A robot's roll motor is shifted to tension its belt, and its screws need threads that move with it inside a closed gear case. From the motor's axis, x along the belt: the four M4 screws lie on a 70 mm circle at 45°, are 16 mm long and pass through 13 mm of flange and slotted plate. Behind that plate the case has a pocket 3.3 mm deep, which reaches 30.2 mm to one side in x, 34.5 to the other and 30.2 in y both ways. The motor moves 1.5 mm toward the near end and 2.5 toward the far one, and its pulley, 46 mm across, must pass through as the motor goes in. Nobody can hold a spanner in there. The belt pulls with 176 N at peak; 400 are needed a year.

Four loose nuts would turn and fall into the belt, so one plate carries all four threads and the pocket holds it. It is 3 mm mild steel, which fills the 3.3 mm pocket and uses the last 3 mm of the screws, about four turns of thread.

In y it is 60 mm, 0.2 short of the pocket on each side, so it can't turn while a screw is driven. In x it is 57 mm: 28.5 + 1.5 = 30 still clears the near end at full travel. That leaves 1.75 mm of metal outside each thread, the tightest place in the part.

The middle is open to 49 mm, 1.5 all round the pulley. At 3 kN per screw, friction holds 4 × 3,000 × 0.12 = 1,440 N against the belt's 176.

The outline and the opening are cut by laser, and the threads are drilled in a jig so that they match the motor.

The part in OpenSCAD (millimetres):

```openscad
// Nut plate.

$fn = 96;

eps = 0.1;

MOTOR_CIRCLE = 70;
MOTOR_SCREW = 4;

BELT_PITCH = 3;
LARGE_PULLEY_TEETH = 44;

NUT_PLATE = [57, 60];  // the motor's threads, captive in the gear case
NUT_PLATE_R = 5;
NUT_PLATE_T = 3;

function pitch_r(teeth) = teeth * BELT_PITCH / (2 * PI);

function rim_d(teeth) = round(2 * pitch_r(teeth)) + 4;

module rounded_box(size, r) {
    offset(r)
        square([size[0] - 2 * r, size[1] - 2 * r], center = true);
}

module circle_of(d, count, start = 0) {
    for (k = [0 : count - 1])
        rotate([0, 0, start + 360 * k / count])
            translate([d / 2, 0, 0])
                children();
}

module hole(d, depth) {
    translate([0, 0, -eps])
        cylinder(d = d, h = depth + 2 * eps);
}

difference() {
    linear_extrude(NUT_PLATE_T)
        rounded_box(NUT_PLATE, NUT_PLATE_R);

    hole(rim_d(LARGE_PULLEY_TEETH) + 3, NUT_PLATE_T);

    circle_of(MOTOR_CIRCLE, 4, 45)
        hole(MOTOR_SCREW, NUT_PLATE_T);
}
```
